This plate closes the underside of a pump's air motor, 120 x 124 mm, and routes its air at up to 6 bar. Take the centre of its top as datum, with y along the 124 mm. A 1.5 mm sheet must lie flush in the top. It reaches to x = ±18 and y = ±60.5, and to x = ±47 where y is below 0, with 5 mm corners; two round-ended ears back the motor's seals, one 19 mm wide about the end of its 12 mm supply groove at (48, -49.5), one 15 mm wide about (51, -18). Through the sheet open three valve slots, 5 x 16 mm, at x = -10, 0 and 10, y = -22. Join the slot at -10 to 7 mm air ways at (-10, ±53.5), the one at 10 to ways at (10, 2.5) and (10, 53.5), and the middle one to an 8 mm exhaust at (51, -18). The motor has M6 threads at (54, 0), (52.5, -32), (-26, -49), (-52.5, -22), (±26, 14) and (±38, 54.5). A flat mounting sheet is screwed on below with M6 at (±50, ±47), and an earth wire needs an M4 screw. 1,000 a year; mass matters.

I mill it from 15 mm aluminium 6061 plate: all the air ways are open to the top, so one cutter reaches them and no cross drilling needs a plug.

The slots are 10 mm apart. Between neighbouring channels there must be a seal groove of 2.5 mm with a 1 mm wall on each side, which leaves 5.5 mm for a channel. Depth makes up for the width: 9 mm under the sheet gives 50 mm², more than a 7 mm way's 38 mm². Only at the mouths does the width still tell: where a way meets a channel's round end, 29 mm² of it stays open, the narrowest place in the plate. The exhaust channel turns round the end of the slot at 10.

Eight counterbores, 6.5 mm deep, sink the M6 heads clear of the mounting sheet. The one at (54, 0) would leave a wall under 1 mm at the edge, so it opens to the side.

Three pockets from below, 10 mm deep, save mass beside the channels. The mounting holes are for M6 threads, and the M4 earth thread is in the left side.

The model, in FreeCAD:

```python
"""Base plate. Its top is z = 0."""

import FreeCAD as App
import Part
from FreeCAD import Vector

M4 = (4, 0.7, 3.3)
M6 = (6, 1, 5)
RUN_OUT = 2  # pitches drilled past a thread
M6_SEAT = (6.6, 10.5, 6.5)
SQUEEZED = 1.6
SEAL_GROOVE = 2.5
RIB = 1
FACE = 62
FOOT_X = 60
INLET_Y = -49.5
EXHAUST_D = 8
SUPPLY = (48, INLET_Y)
EXHAUST = (51, -18)
FEED_W = 12
ROOM_Y = 53.5
VALVE_Y = -22
SHIFT = 10
SLOT_W = 5
SLOT_L = 16
BASE_T, BASE_R = 15, 1
SHIM_T, CHANNEL_W, CHANNEL_DEEP = 1.5, SHIFT - SEAL_GROOVE - 2 * RIB, 10.5
BASE_SCREWS = [(54, 0), (52.5, -32), (-26, -49), (-52.5, VALVE_Y), (-26, 14), (26, 14)]
FOOT_SCREWS = [(-38, 54.5), (38, 54.5)]  # beside the two air ways at y = 53.5
NOTCH, NOTCH_W = [[BASE_SCREWS[0], (FOOT_X + 1, 0)]], 14
MOUNT_SCREWS = [(i * 50, j * 47) for i in (-1, 1) for j in (-1, 1)]
NEAR_ROOM = (-SHIFT, -ROOM_Y)
PISTON_FAR = (-SHIFT, ROOM_Y)
FAR_ROOM = (SHIFT, ROOM_Y)
SLOT_END = (SLOT_L - SLOT_W) / 2
CHANNELS = [[NEAR_ROOM, PISTON_FAR], [(SHIFT, VALVE_Y - SLOT_END), FAR_ROOM],
            [(0, VALVE_Y + SLOT_END), (0, -37.5), (20, -37.5), (39.5, EXHAUST[1]), EXHAUST]]
SHIM_EDGE, SHIM_NARROW, SHIM_WIDE, SHIM_STEP, SHIM_PLAY = 60.5, 18, 47, 0, 0.3
BASE_POCKETS, BASE_POCKET_W, BASE_POCKET_R, BASE_POCKET_DEEP = [(-31, -17.5, 43), (-31, 34.5, 23), (31, 34.5, 23)], 26, 6.5, 10  # x, y, length; they lighten it
EARTH_Y, M4_THREAD = 16, 8


def slab(length, width, radius, height):
    box = Part.makeBox(length, width, height, Vector(-length / 2, -width / 2, 0))
    upright = [e for e in box.Edges if abs(e.Vertexes[0].Z - e.Vertexes[1].Z) > height / 2]
    return box.makeFillet(radius, upright)


def track(paths, width, height):
    """Round-ended channels along the paths."""
    slots = []
    for path in paths:
        for start, end in zip(path, path[1:]):
            a, b = Vector(*start, 0), Vector(*end, 0)
            along = (b - a).normalize() * (width / 2)
            side = Vector(-along.y, along.x, 0)
            outline = [
                Part.LineSegment(a - side, b - side),
                Part.Arc(b - side, b + along, b + side),
                Part.LineSegment(b + side, a + side),
                Part.Arc(a + side, a - along, a - side),
            ]
            wire = Part.Wire([curve.toShape() for curve in outline])
            slots.append(Part.Face(wire).extrude(Vector(0, 0, height)))
    channels = slots[0]
    for slot in slots[1:]:
        channels = channels.fuse(slot)
    return channels


def channel_outline(grow, height):
    exhaust = Part.makeCylinder(EXHAUST_D / 2 + grow, height, Vector(*EXHAUST, 0))
    return track(CHANNELS, CHANNEL_W + 2 * grow, height).fuse(exhaust)


def band(outline, height):
    """A seal's groove round each opening of outline(0), with a wall on both sides."""
    return outline(RIB + SEAL_GROOVE, height).cut(outline(RIB, height))


def shim_outline(play, height):
    outline = slab(2 * (SHIM_NARROW + play), 2 * (SHIM_EDGE + play), 5, height).fuse(
        slab(2 * (SHIM_WIDE + play), SHIM_STEP + SHIM_EDGE + 2 * play, 5, height)
        .translated(Vector(0, (SHIM_STEP - SHIM_EDGE) / 2, 0))
    )
    for (x, y), d in ((SUPPLY, FEED_W), (EXHAUST, EXHAUST_D)):  # ears under the seals
        ear = track([[(x - 20, y), (x, y)]], d + 2 * (RIB + SEAL_GROOVE + play), height)
        outline = outline.fuse(ear)
    return outline


base = slab(2 * FOOT_X, 2 * FACE, BASE_R, BASE_T).translated(Vector(0, 0, -BASE_T))

for recess, deep in (
    (shim_outline(SHIM_PLAY, SHIM_T), SHIM_T),
    (band(channel_outline, SHIM_T + SQUEEZED), SHIM_T + SQUEEZED),
    (channel_outline(0, CHANNEL_DEEP), CHANNEL_DEEP),
):
    base = base.cut(recess.translated(Vector(0, 0, -deep)))

for d, deep in ((M6_SEAT[0], BASE_T), (M6_SEAT[1], M6_SEAT[2])):
    for x, y in BASE_SCREWS + FOOT_SCREWS:
        base = base.cut(Part.makeCylinder(d / 2, deep, Vector(x, y, -BASE_T)))

# the first screw's seat opens to the side
base = base.cut(track(NOTCH, NOTCH_W, M6_SEAT[2]).translated(Vector(0, 0, -BASE_T)))

for x, y, long in BASE_POCKETS:
    pocket = slab(BASE_POCKET_W, long, BASE_POCKET_R, BASE_POCKET_DEEP)
    base = base.cut(pocket.translated(Vector(x, y, -BASE_T)))

for x, y in MOUNT_SCREWS:
    base = base.cut(Part.makeCylinder(M6[0] / 2, BASE_T, Vector(x, y, -BASE_T)))

for d, deep in ((M4[0], M4_THREAD), (M4[2], M4_THREAD + RUN_OUT * M4[1])):
    base = base.cut(
        Part.makeCylinder(d / 2, deep, Vector(-FOOT_X, EARTH_Y, -BASE_T / 2), Vector(1, 0, 0))
    )

result = base.removeSplitter()
Part.show(result)
```
